A palletizing robot stands on a pedestal in the middle of a welded steel base frame, and two cross members carry the deck on either side of it. Each is welded at both ends to the frame's long rails, which are 100 mm high with inner faces 680 mm apart, and along its top to a 6 mm deck that lies on those rails; the floor is 112 mm below the deck. A 290 mm square plate under the deck, centred on the pedestal, must stay clear. The members' centrelines lie 185 mm in front of and behind the pedestal's axis. Pedestal and arm weigh about 150 kg, and the arm's stops add 841 N m of tipping moment, so one member can see 3 kN at mid-span. The hall is dry; 300 are needed a year.

The member has to be stiff, because any tilt of the pedestal is multiplied at the arm's tool. I use S235 box tube, 50 x 100 x 4 mm, standing on edge. It is as high as the long rails, so all tops lie in one plane for the deck.

As a simple beam, 3 kN at the middle of 680 mm gives 510 N m. With a section modulus of about 27 cm³ that is 19 MPa, and the sag is under 0.1 mm. At 50 mm wide, centred 185 mm from the pedestal's axis, it begins 160 mm out and clears the 290 mm plate by 15 mm.

The ends are sawn square at 680 mm and butt against the long rails, where the welds close them. There are no holes: everything fastens to the deck. Sawing is the only shaping step; the tube is powder-coated with the welded frame.

CAD program (FreeCAD, mm):

```python
"""Cross rail."""

import FreeCAD as App
import Part
from FreeCAD import Vector

BASE_W = 780
RAIL_W, RAIL_H, RAIL_WALL, RAIL_R = 50, 100, 4, 8


def rounded_bar(length, w, h, r):
    """A solid bar along x, centred on the origin, its long edges rounded."""
    box = Part.makeBox(length, w, h, Vector(-length / 2, -w / 2, -h / 2))
    return box.makeFillet(r, [e for e in box.Edges if e.BoundBox.XLength > length / 2])


def box_tube(length, w, h, wall, r):
    """A length of box tube along x, centred on the origin."""
    outside = rounded_bar(length, w, h, r)
    inside = rounded_bar(length, w - 2 * wall, h - 2 * wall, r - wall)
    return outside.cut(inside)


result = box_tube(BASE_W - 2 * RAIL_W, RAIL_W, RAIL_H, RAIL_WALL, RAIL_R)
Part.show(result)
```
